- Job: carries the steering knuckle of one front wheel of a 15 kg robot, inside the hollow wheel.
- Datum: kingpin axis at axle height, 27.06 above the floor plate.
- Knuckle: 38 high, centred on the axle. Its corners swing at a radius of about 19. Its steering arm, 8 thick and level with its top, runs back to a ball 40 behind the kingpin and 18 inboard. On the inside of a curve, knuckle and wheel turn by up to 32 degrees, which swings this arm inboard. Above and below the knuckle sits a flanged bush, 6 x 8 mm, body 7 long, flange 1 thick, with 0.1 play.
- Wheel: the space inside its rim is 79 in diameter; its hub begins 15 outboard.
- Chassis wall: from 38 to 41 inboard, with a slot 17 wide that reaches 24 above the floor.
- Floor: M5 threads 54 and 90 inboard, a 4 mm dowel at 72.
- Load: 37 N upward standing; 3 kN rearward at axle height when the wheel hits a kerb. The knuckle turns freely, so no moment about the kingpin reaches this part.
- 600 a year.

The kerb blow bends the tail sideways, most at the first screw, 54 mm from the kingpin. A tail 15 mm wide and 23 high, less its 5.5 mm hole, has a modulus of about 820 mm³: 3,000 x 54 / 820 = 200 MPa, with some twist on top. 6061-T6 yields near 275. The same 15 x 23 passes the wall's slot.

One flat profile holds all of it, so the fork is milled from 15.875 mm plate, and both 8 mm bush seats are reamed in line. The jaws stand 40.2 mm apart: knuckle, two flanges and play. At the kingpin each is 7 mm thick, the length of a bush. The robot's weight rests on the upper jaw, which therefore deepens to about 13 mm at its root.

The throat reaches 22 mm inboard, clear of the knuckle's corners. At full lock the steering arm passes the upright's rear edge by over 1 mm, so the upright can't grow wider. The upright ends at 36, so it stays outside the wall. The dowel sets the kingpin's distance across; fore and aft it is trued at assembly, within the screws' play.

A kerb blow undoes that truing. About the dowel it turns the fork with 3,000 x 72 = 216 N m, while two M5 screws tightened to 6 kN grip with about 2 x 1,200 x 18 = 43 N m. The fork slips until the screws bear, which shifts the kingpin by up to 2 mm, and must then be trued again. Each screw takes up to 216 / 0.036 = 6 kN in shear, or 420 MPa. The blow also tips the fork over the edge of its 15 mm foot: 3,000 x 27 / 7.5 = 10.8 kN, or 380 MPa in each screw. Together that is about 820 MPa. Screws of class 8.8 yield at 640, so these must be class 12.9, which yields near 1,080.

The model, in CadQuery:

```python
"""Steering fork."""

import cadquery as cq

AXLE_Z = 50
CLEARANCE = 15
CLEAR = {2: 2.4, 2.5: 2.9, 3: 3.4, 4: 4.5, 5: 5.5, 6: 6.6}  # ISO 273
FLOOR_T = 7.94
FLOOR_Z = CLEARANCE + FLOOR_T
KNUCKLE_H = 38
BUSH_D, BUSH_FLANGE, END_PLAY = 8, (12, 1), 0.1
FORK_W, FORK_NOSE, FORK_THROAT, FORK_BACK, FORK_TAIL, FORK_TAIL_H = 15, 7, 22, 36, 98, 23  # it bears 3 kN at the wheel
FORK_CROWN, FORK_RISE = 33, (8, 17)  # the upper jaw deepens toward its root
FORK_HALF = AXLE_Z - FLOOR_Z
JAW_Z = KNUCKLE_H / 2 + BUSH_FLANGE[1] + END_PLAY
FORK_SCREWS, FORK_DOWEL = (54, 90), 72  # inward from the kingpin

DOWEL_D = 4
DOWEL_FIT = 0.03


def fork_blank():
    """Outward from the kingpin, and up from the axle."""
    tail = FORK_TAIL_H - FORK_HALF
    corners = [(-FORK_TAIL, -FORK_HALF), (FORK_NOSE, -FORK_HALF), (FORK_NOSE, -JAW_Z), (-FORK_THROAT, -JAW_Z), (-FORK_THROAT, JAW_Z), (FORK_NOSE, JAW_Z),
               (FORK_NOSE, FORK_HALF), (-FORK_RISE[0], FORK_HALF), (-FORK_RISE[1], FORK_CROWN), (-FORK_BACK, FORK_CROWN), (-FORK_BACK, tail), (-FORK_TAIL, tail)]
    radii = [1, 1, 1, 3.5, 3.5, 1, 1, 5, 5, 8, 3.5, 1]
    blank = cq.Workplane("XY").polyline(corners).close().extrude(FORK_W / 2, both=True)
    for (x, y), radius in zip(corners, radii):
        blank = blank.edges(cq.selectors.NearestToPointSelector((x, y, 0))).fillet(radius)
    return blank


kingpin_bore = cq.Workplane("XZ").circle(BUSH_D / 2).extrude(FORK_HALF, both=True)
screw_holes = cq.Workplane("XZ").pushPoints([(-y, 0) for y in FORK_SCREWS]).circle(CLEAR[5] / 2).extrude(FORK_HALF)
dowel_hole = cq.Workplane("XZ").center(-FORK_DOWEL, 0).circle((DOWEL_D + DOWEL_FIT) / 2).extrude(FORK_HALF)

result = fork_blank().cut(kingpin_bore).cut(screw_holes).cut(dowel_hole)
```
